A turning table's pedestal has a service opening in its rear wall, with a servo motor behind it. We need the part that closes the upper portion.

1. The opening is 380 mm wide and centred on the wall. Its top edge is 490 mm above the floor.
2. It runs on downward behind a separate connector plate, whose top edge is at 161 mm. There is no wall behind that joint.
3. The wall is 10 mm steel and may be tapped anywhere. It is flat to 253 mm each side of centre and up to 560 mm above the floor.
4. The motor's heat must get out; a 12 mm finger must not get in.
5. One person removes it with a hand tool. Spatter and dust are normal.
6. Quantity: 40 a year.

Nothing loads this cover, so 2 mm DC01 sheet is enough, laser cut flat and painted. It measures 428 × 352 mm, laps the wall by 24 mm at the sides and top, and ends 1 mm above the connector plate. At about 3 kg, hood included, it is easy to hold with one hand.

Seven M6 screws go into the wall: three along the top, two halfway down and two at the lower corners. The lower edge has none in the middle, because there is only the opening behind it.

For the heat I cut forty slots of 70 × 8 mm, about 219 cm² in all. Their 8 mm width stops a 12 mm finger. They are plain slots, so some dust will enter, and with nothing in front of them so would hot spatter, which can burn the motor's cables. A bent hood on each slot would need a press tool, so one folded hood of 1 mm sheet covers them all, 380 mm wide, 280 mm high and standing 30 mm off, closed at the top, open at the sides and bottom, and spot welded on before painting by a top flange and two 20 mm feet at the bottom. That leaves the air about 270 cm², more than the slots themselves, and adds about 1 kg. The four columns of slots lie at 80 mm pitch, so that the hood reaches 35 mm past their ends, more than it stands off; at 90 mm it would reach only 20 mm. It sits 7 mm below the cover's middle, to reach 35 mm past the lowest row too. Spatter from the side or from below can then reach the outermost slots only if it flies within about 40° of the wall. The hood ends 7 mm short of the side screws' heads, so a straight key still reaches them.

The part in build123d (millimetres):

```python
"""Service cover. The origin is the middle of its back, 338 mm above the floor; y points down and z out from the wall."""

from build123d import *

WALL = 10
OPENING = (380, 417)
PORT_H, COVER_GAP = 64, 1  # the connector plate closes its lowest part, the service cover the rest
LAP = 24
COVER_T = 2
LOUVRE, LOUVRE_PITCH, LOUVRE_COUNT = (70, 8), (80, 24), (4, 10)
HOOD, HOOD_DOWN, HOOD_OFF, HOOD_T = (380, 280), 7, 30, 1  # keeps spatter out of the slots; it reaches 35 past them at the sides and below
HOOD_FLANGE, HOOD_FOOT = 15, 20  # length of its spot-welded flanges, and width of its two feet
CLEAR = {4: 4.5, 5: 5.5, 6: 6.6, 8: 9, 10: 11, 12: 13.5, 16: 17.5}
UP = (Align.CENTER, Align.CENTER, Align.MIN)
DOWN = (Align.CENTER, Align.CENTER, Align.MAX)
DOOR = (OPENING[0], OPENING[1] - PORT_H - 2 * LAP - COVER_GAP)
DOOR_SCREWS = [(i * (DOOR[0] + LAP) / 2, j * (DOOR[1] + LAP) / 2) for j in (-1, 0, 1) for i in (-1, 0, 1) if i or j < 0]  # y points down, so j = -1 is the top row


def holes(points, diameter, top=0, depth=None, way=DOWN):
    """Holes along z: through, or from the face at top to a depth."""
    with Locations(*[(x, y, top) for x, y in points]):
        if depth:
            Cylinder(diameter / 2, depth, align=way, mode=Mode.SUBTRACT)
        else:
            Hole(diameter / 2)


def flat(width, height, thickness, radius):
    with BuildPart() as plate:
        with BuildSketch():
            RectangleRounded(width, height, radius)
        extrude(amount=thickness)
    return plate.part


with BuildPart() as cover:
    add(flat(DOOR[0] + 2 * LAP, DOOR[1] + 2 * LAP, COVER_T, WALL))
    holes(DOOR_SCREWS, CLEAR[6])
    with BuildSketch():
        with GridLocations(*LOUVRE_PITCH, *LOUVRE_COUNT):
            SlotOverall(*LOUVRE)
    extrude(amount=COVER_T, mode=Mode.SUBTRACT)
    # The hood, of one folded sheet, its folds drawn sharp: first its closed top and its two feet, then its front
    foot_x = (HOOD[0] - HOOD_FOOT) / 2
    for end, width, middles in ((-1, HOOD[0], [0]), (1, HOOD_FOOT, [-foot_x, foot_x])):
        edge = HOOD_DOWN + end * HOOD[1] / 2
        with Locations(*[(x, edge - end * HOOD_T / 2, COVER_T) for x in middles]):
            Box(width, HOOD_T, HOOD_OFF, align=UP)
        with Locations(*[(x, edge + end * HOOD_FLANGE / 2, COVER_T) for x in middles]):
            Box(width, HOOD_FLANGE, HOOD_T, align=UP)
    with Locations((0, HOOD_DOWN, COVER_T + HOOD_OFF)):
        Box(*HOOD, HOOD_T, align=UP)

result = cover.part
```
